- Panel that carries the controls of an autonomous truck behind its front cover.
- Datum: truck centreline and floor.
- Screws to the front edges of two webs: M5 threads at x ±138, z 345 and 528.
- Room: x ±180, z 326 to 542. In front 65 mm is free. Behind, 48 mm is free, but only from 50 to 132 mm either side of the centreline, because cables rise in the middle and the webs, 12 mm thick, begin at 132.
- To carry, width × height × depth: navigation controller 160 × 90 × 40, safety controller 80 × 110 × 56, converter 36 × 56 × 26, traction drive 70 × 100 × 44, steering drive 70 × 46 × 32. Each has M4 ears 7 mm beyond top and bottom.
- Also a 100 × 76 circuit board on four M3 standoffs.
- Cables must cross from front to back.
- The traction drive sheds about 55 W at full current.
- 200 a year.

On one face the units would stand too close together for their plugs and leads, so both faces are used. The two drives go behind, one on each side of the cable space. The controllers, converter and board face the front, where a fitter reads and unplugs them.

The plate is 6 mm aluminium 6061-T6, 300 × 210 mm. Aluminium spreads the traction drive's heat over the whole panel, and 6 mm gives M4 threads more than eight turns. Every unit screws straight in without nuts, which could not be reached once the opposite face is filled.

Two 30 mm holes let cables through, at x −6, z 376 and x 100, z 356, between the units. They take rubber grommets.

The laser cuts the outline, the cable holes and the four 5.5 mm mounting holes. The threaded holes are drilled in a jig and tapped. The metal stays bare, as it is dry under the cover.

The part in CadQuery (millimetres):

```python
"""Electronics plate."""

import cadquery as cq

WEB_X = 138
RACK_T, RACK_W, RACK_Z = 6, 300, (330, 540)  # electronics plate
BOARD_SIZE = (100, 76)
BOARD_AT = (-76, 376)
WAY_D = 30


def bore(points, d):
    """Round cutters through the plate at (x, z) points."""
    return cq.Workplane("XZ").pushPoints(points).circle(d / 2).extrude(RACK_T)


WEB_RACK = [(s * WEB_X, z) for s in (1, -1) for z in (345, 528)]
# (x, z, w, h, deep): a box on the electronics plate, with a fixing ear above and below
CONTROLLER, SAFETY_CONTROLLER, CONVERTER = (-44, 480, 160, 90, 40), (88, 460, 80, 110, 56), (32, 372, 36, 56, 26)
TRACTION_DRIVE, STEERING_DRIVE = (90, 445, 70, 100, 44), (-90, 445, 70, 46, 32)
FRONT_UNITS, BACK_UNITS = [CONTROLLER, SAFETY_CONTROLLER, CONVERTER], [TRACTION_DRIVE, STEERING_DRIVE]
RACK_WAYS = [(-6, 376), (100, 356)]
BOARD_HOLES = [(i * (BOARD_SIZE[0] / 2 - 5), j * (BOARD_SIZE[1] / 2 - 5)) for i in (-1, 1) for j in (-1, 1)]
RACK_UNIT_HOLES = [(x, z + s * (h / 2 + 7)) for x, z, w, h, deep in FRONT_UNITS + BACK_UNITS for s in (1, -1)]
RACK_BOARD_HOLES = [(BOARD_AT[0] + x, BOARD_AT[1] + z) for x, z in BOARD_HOLES]

plate = (
    cq.Workplane("XZ")
    .center(0, (RACK_Z[0] + RACK_Z[1]) / 2)
    .rect(RACK_W, RACK_Z[1] - RACK_Z[0])
    .extrude(RACK_T)
    .edges("|Y")
    .fillet(5)
    .cut(bore(WEB_RACK, 5.5))
    .cut(bore(RACK_WAYS, WAY_D))
    .cut(bore(RACK_UNIT_HOLES, 4))
    .cut(bore(RACK_BOARD_HOLES, 3))
)

result = plate
```
